Please design the piece that joins a feed motor to its housing in a rotary microtome; we build 300 a year, with one in each.

The motor is a NEMA 17 stepper, 42 mm square and 220 g, centred on the feed axis. Its front has a pilot 22 mm in diameter and 2 mm high, and four M3 threads, 4.5 mm deep, on a 31 mm square. Its shaft is 24 mm long.

The housing's flat rear face is 44 mm wide and 62 mm high, with a 24 mm opening on the axis. Four M4 screws with 7 mm heads go through into it from the motor's side, 32 mm apart across and 52 mm in height. They must be tightened with the motor in place. Inside, the shaft enters a coupling that begins 10 mm from that face and grips with a set screw at 15 mm.

The motor gives 0.26 N m, and everything rides up and down by 60 mm.

The motor's threads face the housing, so its screws cannot be reached once it is in place. A flat plate solves that: it is screwed to the motor first, and then both go onto the housing with the four outer screws.

The outer screws lie 26 mm above and below the axis. Their heads begin at 26 − 3.5 = 22.5 mm, which is 1.5 mm clear of the motor's body. The M3 screws are countersunk from the front, because the housing's face covers them. A 22.3 mm hole centres the motor by its pilot.

The plate is 46 x 66 mm, laser-cut from 4.76 mm steel and zinc plated. At that thickness M3 x 8 screws enter the motor by 8 − 4.76 = 3.2 mm, short of the thread's 4.5 mm end. The shaft still reaches 24 − 4.76 − 10 = 9.2 mm into the coupling, past its set screw.

The model, in OpenSCAD:

```openscad
// Stepper plate.

$fn = 96;

SIDES = [-1, 1];
// ISO 273 medium
CLEAR_3 = 3.4;
CLEAR_4 = 4.5;
THICK = 4.76;
STEPPER_PITCH = 31;
HOUSING_SCREWS = [for (s = SIDES, t = SIDES) [s * 16, t * 26]];

eps = 0.01;

function square_of(pitch) = [for (s = SIDES, t = SIDES) [s * pitch / 2, t * pitch / 2]];

// A plate with rounded corners, centred in x and y.
module block(size, thick, r) {
    linear_extrude(thick)
        offset(r = r)
            square([size.x - 2 * r, size.y - 2 * r], center = true);
}

module drill(places, d, depth) {
    for (p = places)
        translate([p.x, p.y, -eps])
            cylinder(d = d, h = depth + 2 * eps);
}

// A clearance hole with a 90 degree countersink in the bottom face.
module countersink(places, d, clear, depth, head = 2.24) {
    r = head * d / 2;
    drill(places, clear, depth);
    for (p = places)
        translate([p.x, p.y, -eps])
            cylinder(r1 = r + eps, r2 = 0, h = r + eps);
}

module plate() {
    difference() {
        block([46, 66], THICK, r = 4);
        drill([[0, 0]], 22.3, THICK);
        drill(HOUSING_SCREWS, CLEAR_4, THICK);
        countersink(square_of(STEPPER_PITCH), 3, CLEAR_3, THICK);
    }
}

plate();
```
